- The back cover of a robot's tilting wrist, which also holds a cable socket.
- Datum: the tilt axis. The wrist body's rear face is 32 mm behind it, 72 mm wide along the axis and 84 mm high, with 3 mm bevelled edges.
- The forearm's end face stays 62 mm from the tilt axis while the wrist swings ±120°. Nothing may touch it.
- A motor's end, 36 mm across, reaches 49 mm behind the axis.
- Two tapped M4 holes, 10 mm deep, are in the body's rear face, 36 mm above and below centre and 8 mm to the side away from the socket.
- The socket has an M16 thread and a lock nut 19 mm across flats, and clamps up to 4 mm of wall. It faces sideways along the tilt axis, 48 mm behind it.
- Loads: the pull of a light cable. Coolant mist.
- 100 wanted a year.

The swing decides the shape. The back is an arc of 61 mm radius about the tilt axis, so it keeps at least 1 mm from the forearm at every angle. The other sides carry on the body's outline, bevels included.

Inside, the hollow follows the arc at 58 mm radius. That leaves 9 mm behind the motor for wires, and a 3 mm wall. The sides along the tilt axis are also 3 mm thick, and one has a 16.5 mm hole for the M16 socket. A flat of its nut lies only 0.5 mm off the curved wall at its middle and 0.2 mm at its ends, so the nut is held still and the socket is turned.

The top and bottom walls are 12 mm thick, because the screws run through them. Each M4 head sits in an 8 mm pocket on 8 mm of nylon, and a 16 mm screw then has 8 mm of thread in the body.

Curved hollow and deep pockets suit printing in PA12 powder, and 100 a year doesn't pay for a mould. The cap is painted, and is bedded on the body in liquid gasket to keep the mist out.

CAD program (OpenSCAD, mm):

```openscad
// Wrist cap. X runs along the tilt axis, Y is the brief's height, and the cap's back faces -Z.

$fn = 96;

CLEARANCE = 4.5;  // M4
HEAD_SEAT = 8;  // counterbore for ISO 4762
LOOP_THREAD = 16;  // angle plug
CAP_WALL = 3;
CAP_SEAT = 8;
WRIST_W = 72;
WRIST_H = 84;
WRIST_REAR = -32;
WRIST_EDGE = 3;
WRIST_ARC = 61;
WRIST_ROOM = 31;
WRIST_CAP_BOLTS = [[-8, -36], [-8, 36]];
WRIST_SOCKET_AT = -48;

ARC_FN = 360;
eps = 0.01;

module wrist_section() {
    a = WRIST_W / 2;
    b = WRIST_H / 2;
    c = WRIST_EDGE;
    polygon([
        [a, c - b], [a, b - c], [a - c, b], [c - a, b],
        [-a, b - c], [-a, c - b], [c - a, -b], [a - c, -b]
    ]);
}

module blank() {
    intersection() {
        translate([0, 0, -WRIST_ARC - eps])
            linear_extrude(WRIST_ARC + WRIST_REAR + eps)
                wrist_section();
        rotate([0, 90, 0])
            cylinder(r = WRIST_ARC, h = WRIST_W + 2, center = true, $fn = ARC_FN);
    }
}

module room() {
    rotate([90, 0, 90])
        linear_extrude(WRIST_W - 2 * CAP_WALL, center = true)
            intersection() {
                circle(WRIST_ARC - CAP_WALL, $fn = ARC_FN);
                square([2 * WRIST_ROOM - 2, 2 * WRIST_ARC], center = true);
            }
}

// Body screws, with their heads sunk from the back
module body_screws() {
    depth = WRIST_ARC + WRIST_REAR;
    for (p = WRIST_CAP_BOLTS)
        translate([p[0], p[1], -WRIST_ARC - eps]) {
            cylinder(d = CLEARANCE, h = depth + 2 * eps);
            cylinder(d = HEAD_SEAT, h = depth - CAP_SEAT + eps);
        }
}

// Loop socket, along the tilt axis
module loop_socket() {
    translate([WRIST_W / 2 - CAP_WALL - eps, 0, WRIST_SOCKET_AT])
        rotate([0, 90, 0])
            cylinder(d = LOOP_THREAD + 0.5, h = CAP_WALL + 2 * eps);
}

difference() {
    blank();
    room();
    body_screws();
    loop_socket();
}
```
